The rear of a robot arm's joint has to be closed against splashes, with its cables led out. The joint's rim is 79 mm across with a 62 mm bore, and has four M3 screws on a 72.5 mm circle at 45 degrees. Taking the rim's face as datum, a 12 x 21 x 5 mm bearing on the hollow output tube occupies 0 to 5 mm inward. It only steadies the tube and must be free to float endways. An encoder ring 34 mm across turns from 6 mm inward. A 4 mm motor lead at 330 degrees and a 3 mm signal lead at 210 degrees pass this ring and must clear it by 1 mm; each leaves in a grommet 2 mm thicker than the lead. Further cables come out through the tube's 9 mm bore. Twenty are needed yearly.

Seat, spigot and seal groove must share one axis, so the cap is turned from 6061 bar, then drilled and left bare.

A 3 mm lid covers the 79 mm rim. Behind it, a 5 mm spigot of 61.97 mm centres the cap in the bore. Its groove, 59.5 mm across and 2 mm wide, takes a 1.5 mm O-ring in 1.25 mm of radial room, a squeeze of 17 %.

The bearing seat is 5.3 mm deep, 0.3 more than the bearing, so the cap never pushes on it endways. The seat is bored to 21 mm H7, which is 0 to 0.021 mm over, so that the outer ring can slide. A plain 21 mm, held to 0.1 mm either way, could come out too small and grip the ring, whatever the depth. Behind it an 18 mm mouth holds a cable bush.

The leads leave at 20 mm radius. The 4 mm lead then comes in to 18 mm, 1 mm outside the ring. Their grommet holes, 6 and 5 mm, keep more than 6 mm of metal to both the bearing seat and the groove. The spigot ends 1 mm short of the turning ring.

The model, in FreeCAD:

```python
"""Large end cap. The rim's face is at z = -69 and z points into the joint, so that seen from outside the angles run clockwise."""

import FreeCAD as App
import Part
from FreeCAD import Vector

Z = Vector(0, 0, 1)
CLEAR = {2.5: 2.9, 3: 3.4, 4: 4.5, 5: 5.5, 6: 6.6, 8: 9, 12: 13.5}
LEAD_IN = 0.5
SLIP = 0.03
BEARINGS = {"6205": (25, 33.6, 52, 15), "6804": (20, 23.8, 32, 7), "6803": (17, 19.9, 26, 5),
            "6802": (15, 17.9, 24, 5), "6801": (12, 14.9, 21, 5), "6800": (10, 12.9, 19, 5), "686": (6, 8.2, 13, 5)}  # bore, inner ring, outside, width
d = 79
front, tail = "6804", "6801"
stack, room = 20, 66
brake_l, brake_circle = 11, 42
cap_screw, cap_circle = 3, 72.5
lead = 4
LID = 3
SHIELD_FLOOR = 7
SPIGOT = 5
SIGNAL_LEAD, GROMMET_WALL, LEAD_ANGLES = 3, 1, (330, 210)  # the motor's lead and the encoders' leave each joint apart
RING_GAP = 1  # the least between a lead and the output encoder's turning ring

wall = -4.5 - BEARINGS[front][3]
floor = wall - 2 - stack - 2
reader = floor - SHIELD_FLOOR - brake_l - 6
back = reader - 6.5
end = back - 2 * LID
cup_bore = room - 4
groove = cup_bore - 2.5
out_ring = brake_circle - 8
plug_r = max((BEARINGS[tail][2] + groove) / 4 - 1, (out_ring + lead) / 2 + RING_GAP)
leads = (lead, SIGNAL_LEAD)
mouth = BEARINGS[tail][2] - 3


def polar(r, angle, z):
    return App.Rotation(Z, angle).multVec(Vector(r, 0, z))


def bolt_circle(circle, count, z=0, start=0):
    return [polar(circle / 2, start + k * 360 / count, z) for k in range(count)]


def turned(profile):
    """A body of revolution about z from corners (diameter, z); a third number is a chamfer there."""
    points = [Vector(corner[0] / 2, 0, corner[1]) for corner in profile]
    corners = []
    for k, (point, (_, _, *bevel)) in enumerate(zip(points, profile)):
        if bevel:
            for other in (points[k - 1], points[(k + 1) % len(points)]):
                corners.append(point + (other - point).normalize() * bevel[0])
        else:
            corners.append(point)
    wire = Part.makePolygon(corners + corners[:1])
    return Part.Face(wire).revolve(Vector(0, 0, 0), Z, 360)


_, _, seat, width = BEARINGS[tail]  # the seat is bored to H7: the outer ring slides in it
face, inner, c = back - LID, back - LID + SPIGOT, LEAD_IN
spigot = cup_bore - SLIP
cap = turned([(seat, inner, c), (spigot, inner, c), (spigot, face + 3.5), (groove, face + 3.5), (groove, face + 1.5), (spigot, face + 1.5),
              (spigot, face), (d, face, 0.3), (d, end, c), (mouth, end, c), (mouth, inner - width - 0.3), (seat, inner - width - 0.3)])

holes = [Part.makeCylinder(CLEAR[cap_screw] / 2, LID, place, Z) for place in bolt_circle(cap_circle, 4, end, 45)]
for angle, lead_d in zip(LEAD_ANGLES, leads):
    holes.append(Part.makeCylinder(lead_d / 2 + GROMMET_WALL, SPIGOT + LID, polar(plug_r, angle, end), Z))

result = cap.cut(holes)
Part.show(result)
```
